This plate carries a small servo motor on the floor of a robot's belt room. Datum: the motor's axis, X along the belt.

- Motor: 60 mm square, 50 mm spigot 3 mm high, four clearance holes for M5 on a 70 mm circle. Its screws come from the motor's side.
- Floor: milled flat, with a window 65 mm (X) by 63 mm (corner radius 6) that the motor hangs through. Four M4 threads at x = ±13, y = ±38.5.
- Wall round the floor: 49.5 mm from the axis.
- The motor must shift at least 1 mm each way to tension the belt, and the window must stay shut against dust all the while.
- Belt pull: about 85 N at peak, plus its tension.
- Yearly need: 600.

The window's corners lie 42.8 mm from the axis and the wall 49.5 mm, so a round plate of 94 mm fits between them. Four slots, 7 mm long, let it slide 1.5 mm each way on M4 screws. At the end of that travel it still laps the corners by 3 mm and clears the wall by 1 mm. A square plate that took in the four screws would foul the round wall.

The slots lie beside the window, along the belt, and their edges stay 4.7 mm outside it, so they open no leak. A sealant that doesn't set goes under the plate.

I choose 5 mm mild steel, which gives the motor's M5 screws a full thread of 5 mm; aluminium of that thickness would strip sooner. The centre hole is 50.3 mm, an easy fit for the spigot. Laser cutting makes the outline and slots, the threads are tapped in a jig, and zinc keeps off rust.

The part in OpenSCAD (millimetres):

```openscad
// J4 motor plate.

$fn = 192;

CLEAR_4 = 4.5;
PLATE_T = 5;

J4_MOTOR_SPIGOT = 50;
J4_MOTOR_PCD = 70;
J4_MOTOR_M = 5;

SLOT_X = 38.5;
SLOT_Y = 13;

J4_PLATE_D = 94;
SLOT_L = 7;

eps = 0.01;

module ring(pcd, count, start = 0) {
    for (k = [0 : count - 1])
        rotate(start + 360 * k / count)
            translate([pcd / 2, 0])
                children();
}

module motor_holes() {
    ring(J4_MOTOR_PCD, 4, 45)
        circle(d = J4_MOTOR_M);
}

module slot(length, width) {
    hull()
        for (side = [-1, 1])
            translate([side * (length - width) / 2, 0])
                circle(d = width);
}

module slots() {
    for (x = [-SLOT_Y, SLOT_Y], y = [-SLOT_X, SLOT_X])
        translate([x, y])
            slot(SLOT_L, CLEAR_4);
}

module plate() {
    difference() {
        cylinder(d = J4_PLATE_D, h = PLATE_T);
        translate([0, 0, -eps])
            linear_extrude(PLATE_T + 2 * eps) {
                circle(r = J4_MOTOR_SPIGOT / 2 + 0.15);
                slots();
                motor_holes();
            }
    }
}

plate();
```
